Each of a scanner's two cameras sits in a pod on a flat plate. The pod's housing stops short of the lens, so that the lens can be focused and locked by hand. Design the piece that then closes the front and keeps stray light off the lens. One design must suit both pods: 300 a year, with no tool above 8,000 euros.

Datum: the plane where the housing ends, and the plate's top face. The housing is 52 mm wide and 46 mm high, its upper edges bevelled by 5 mm. The lens is 34 mm in diameter, its axis 23 mm above the plate. Its filter ends 59 mm ahead of the datum plane and has a 30.5 mm clear opening. The view widens by 15° to each side. The plate, 4 mm thick, has screw holes 11 mm ahead of the plane and 19 mm to each side of the axis.

First comes a short box that carries on the housing's outline, with the same bevels and a 2.5 mm skin. It starts 0.3 mm ahead of the housing, so the two never bind, and closes with a front wall at 19 mm. From there a round tube runs on over the lens.

The tube is 44 mm outside and 39 mm inside, which leaves 2.5 mm round the lens when the hood is slid on from the front. It ends 69 mm ahead of the plane, 10 mm past the filter. There the view has grown to a radius of 15.25 + 10 × tan 15° = 17.9 mm, inside the tube's 19.5, so the hood shades the glass without cutting the picture.

Two bosses, 12 mm high, have 2.3 mm pilot holes for thread-forming screws from below. Left square, their inner upper corners would stand 13.5 mm beside the lens axis and 11 mm below it, and pass the lens with only √(13.5² + 11²) − 17 = 0.4 mm to spare. Sintering and the play of the screws could use that up, and the hood could then push the locked lens out of its setting. So the tube's 39 mm bore is carried back through the bosses to the box's open end: that leaves 2.5 mm here too, and 2.6 mm of wall at the pilot holes. The hood is symmetric and fits both pods. It is sintered from PA12, which needs no mould, and painted matt against reflections.

The model, in FreeCAD:

```python
"""Lens hood. x points ahead from the outer face of its front wall, 19 mm ahead of the plane where the housing ends; z = 0 is the plate's top face."""

import FreeCAD as App
import Part
from FreeCAD import Vector

SKIN = 2.5
POD_HALF = 26
POD_H = 46
POD_CHAMFER = 5
POD_SEAM = -19
SEAM_GAP = 0.3
HOOD_SCREWS = [(-8, 19), (-8, -19)]
HOOD_D, HOOD_L, OPTIC_Z = 44, 50, 23
TAPPING_PILOT = 2.3
X, Z = Vector(1, 0, 0), Vector(0, 0, 1)


def pod_length(start, end, levels):
    """A straight length of the pod along x. Each level is a height and the inset of the sides there."""
    right = [Vector(start, POD_HALF - inset, z) for z, inset in levels]
    left = [Vector(start, inset - POD_HALF, z) for z, inset in reversed(levels)]
    outline = Part.makePolygon(right + left + right[:1])
    return Part.Face(outline).extrude(X * (end - start))


def make_lens_hood():
    """Goes on last, when the lens is focused and locked."""
    back = POD_SEAM + SEAM_GAP
    side_top = POD_H - POD_CHAMFER

    room = pod_length(back, -SKIN, [(0, SKIN), (side_top - 1, SKIN), (POD_H - SKIN, POD_CHAMFER + 1)])
    for x, y in HOOD_SCREWS:
        room = room.cut(Part.makeBox(12, 11, 12, Vector(x - 6, y - 5.5, 0)))
    hood = pod_length(back, 0, [(0, 0), (side_top, 0), (POD_H, POD_CHAMFER)]).cut(room)

    hood = hood.fuse(Part.makeCylinder(HOOD_D / 2, HOOD_L + 1, Vector(-1, 0, OPTIC_Z), X))
    # back through the screws' bosses too, so that they clear the lens
    hood = hood.cut(Part.makeCylinder(HOOD_D / 2 - SKIN, HOOD_L - POD_SEAM, Vector(POD_SEAM, 0, OPTIC_Z), X))
    for x, y in HOOD_SCREWS:
        hood = hood.cut(Part.makeCylinder(TAPPING_PILOT / 2, 10 + 1, Vector(x, y, -1), Z))
    return hood.removeSplitter()


result = make_lens_hood()
Part.show(result)
```
